- Joins the rear of a spare-cable hanger to a cross bar above it, inside an electronics rack.
- Datum: the middle of the cross bar's front face. The bar is 26 mm high and 15 mm deep, and has two M5 threads, 12 mm to either side of the datum.
- The hanger is a channel 28 mm wide that runs from front to rear. Its flat top lies 72.7 mm below the datum, and its middle line 42 mm to the left.
- An M5 screw comes up through the hanger, 12 mm behind the bar's front face.
- Load: the hanger's other support is 302 mm further forward. With 100 N near the hanger's rear end, 82 mm behind this screw, the stem carries 100 × 384 / 302 = 127 N downward.
- 60 a year; dry air at 18 to 30 °C.

The load hangs below the bar, to one side and slightly behind its face. One bent plate covers all three offsets: 2 mm DC01, laser cut, folded and zinc plated.

- **Head:** 44 x 26 mm, as high as the bar's face, with two 5.5 mm holes. The sideways offset turns the plate with 127 × 42 = 5,300 N mm. Two screws 24 mm apart hold that with about 220 N each; a single screw would let it swing.
- **Web:** it slants 42 mm sideways and narrows from 44 to 28 mm, the hanger's width.
- **Foot:** folded back under the bar, 28 mm wide, and it lies on the hanger's top. The load sits 13 mm from the web's middle, so the bend sees 127 × 13 / (28 × 2² / 6) = 88 MPa. In 1.5 mm sheet it would be 154 MPa.
- **Thread:** a 6.4 mm hole takes an M5 clinch nut on top of the foot, so the hanger is screwed on from below with one tool.

The part in CadQuery (millimetres):

```python
"""Hanger stem. From the middle of the cross bar's front face: x to the right, y to the rear, z up."""

import cadquery as cq

U, UNITS = 44.45, 36
CLEAR = {2.9: 3.2, 3: 3.4, 4: 4.5, 5: 5.5, 6: 6.6, 10: 11, 12: 13.5}
BOLT_EDGE = 12  # from an M5 or M6 screw to the end of its flange
CLINCH = {3: (4.2, 6.3, 1.5), 4: (5.4, 7.9, 2), 5: (6.4, 8.7, 2), 6: (8.7, 11, 4)}  # shank, body, height
HEIGHT = 1702
CLEARANCE = 100
MID_Z = CLEARANCE + HEIGHT / 2
RACK_Z = MID_Z - UNITS * U / 2
THICK_T = 2
CROSS_BAR_UNITS = (19.5, 28.5)
CROSS_BAR_H = 26
CROSS_BAR_Z = [RACK_Z + u * U for u in CROSS_BAR_UNITS]
HANK_X = -42
HANK_Z = 945
HANK_ARM = (28, 18)
STEM_W = 44
STEM_BOLT_X = (-12, 12)

seat, half, top = HANK_Z - CROSS_BAR_Z[0], HANK_ARM[0] / 2, CROSS_BAR_H / 2
knee = seat + BOLT_EDGE

# the bend has an inside radius of THICK_T
flange = (
    cq.Workplane("YZ", origin=(HANK_X, 0, 0))
    .moveTo(-THICK_T, knee)
    .lineTo(-THICK_T, seat + 2 * THICK_T)
    .tangentArcPoint((THICK_T, seat), relative=False)
    .lineTo(2 * BOLT_EDGE, seat)
    .lineTo(2 * BOLT_EDGE, seat + THICK_T)
    .lineTo(THICK_T, seat + THICK_T)
    .tangentArcPoint((0, seat + 2 * THICK_T), relative=False)
    .lineTo(0, knee)
    .close()
    .extrude(half, both=True)
)
clinch_hole = (
    cq.Workplane("XY", origin=(HANK_X, BOLT_EDGE, seat))
    .circle(CLINCH[5][0] / 2)
    .extrude(THICK_T)
)

stem = (
    cq.Workplane("XZ")
    .polyline([
        (HANK_X - half, knee),
        (HANK_X + half, knee),
        (STEM_W / 2, -top),
        (STEM_W / 2, top),
        (-STEM_W / 2, top),
        (-STEM_W / 2, -top),
    ])
    .close()
    .pushPoints([(x, 0) for x in STEM_BOLT_X])
    .circle(CLEAR[5] / 2)
    .extrude(THICK_T)
    .union(flange)
    .cut(clinch_hole)
)

result = stem
```
